We need the piece that holds a wet grinding lap's spindle upright. Take the seat on the base as z 0, on the spindle's axis.

The base offers a flat boss 66 mm across with a 36 mm bore, 18 deep and open below, and four M5 holes on a 25 mm radius. Two sealed 6001 bearings (12 x 28 x 8) go in, with their outer end faces at z -20 and z +32. The upper outer ring must stay put. The lower one must slide, pushed down by a wave washer 27.6 across and 1.4 high as fitted. A 16 mm spacer stands between the inner rings.

A spinning skirt of 44 mm inside diameter comes down round the top to z +28. The load is 8 N at the lap's rim, 76 mm out and 62 up, at 1,500 rpm. Build quantity: 200 a year.

The load is small: 8 N x 76 mm over 44 mm between bearing centres is 14 N. The fits matter more than strength, so I turn it from 6061 bar, where both seats can be held and measured.

The upper seat is drawn at 27.99 mm to grip its ring, the lower at 28.01 to let its ring slide. The lower seat is 9.4 mm deep, for the bearing and the wave washer. Between them the bore narrows to 24 mm, which leaves a shoulder for each end and clears the spacer.

A 35.9 mm spigot centres the piece in the base, and a flange 62 mm across and 5 thick takes the four screws. Above it the body is 38 mm, so the wall round the bearing is 5 mm and the skirt clears it by 3. Chamfers of 0.5 mm lead the bearings in.

The model, in CadQuery:

```python
"""Bearing housing. The seat on the base, z 0 in the brief, is at z 50 here."""

from math import cos, radians, sin
import cadquery as cq

EDGE = 0.5
BOSS_Z = 50
BOSS_BORE = 36
BOLT_R = 25
BEARING_OUT = 28
BEARING_W = 8
BEARING_SEATS = (BEARING_OUT - 0.01, BEARING_OUT + 0.01)  # JS6 on each: the upper one holds its bearing as M6 does, and the lower bearing slides
HOUSING_D, HOUSING_IN, HOUSING_LOW, HOUSING_TOP, FLANGE_D, FLANGE_T = 38, 24, 30, 82, 62, 5
WAVE_H = 1.4

HOUSING_BOLTS = [(BOLT_R * cos(radians(a)), BOLT_R * sin(radians(a))) for a in (45, 135, 225, 315)]

upper, lower = BEARING_SEATS
housing = (
    cq.Workplane("XY", origin=(0, 0, HOUSING_LOW))
    .circle((BOSS_BORE - 0.1) / 2)
    .extrude(BOSS_Z - HOUSING_LOW)
    .faces(">Z").workplane()
    .circle(FLANGE_D / 2)
    .extrude(FLANGE_T)
    .faces(">Z").workplane()
    .circle(HOUSING_D / 2)
    .extrude(HOUSING_TOP - BOSS_Z - FLANGE_T)
    .faces(">Z").workplane()
    .cboreHole(HOUSING_IN, upper, BEARING_W)
    .faces("<Z").workplane()
    .hole(lower, BEARING_W + WAVE_H)
    .faces("<Z or >Z").edges()
    .chamfer(EDGE)
    .faces(">Z").workplane()
    .pushPoints(HOUSING_BOLTS)
    .hole(5.5)
)

result = housing
```
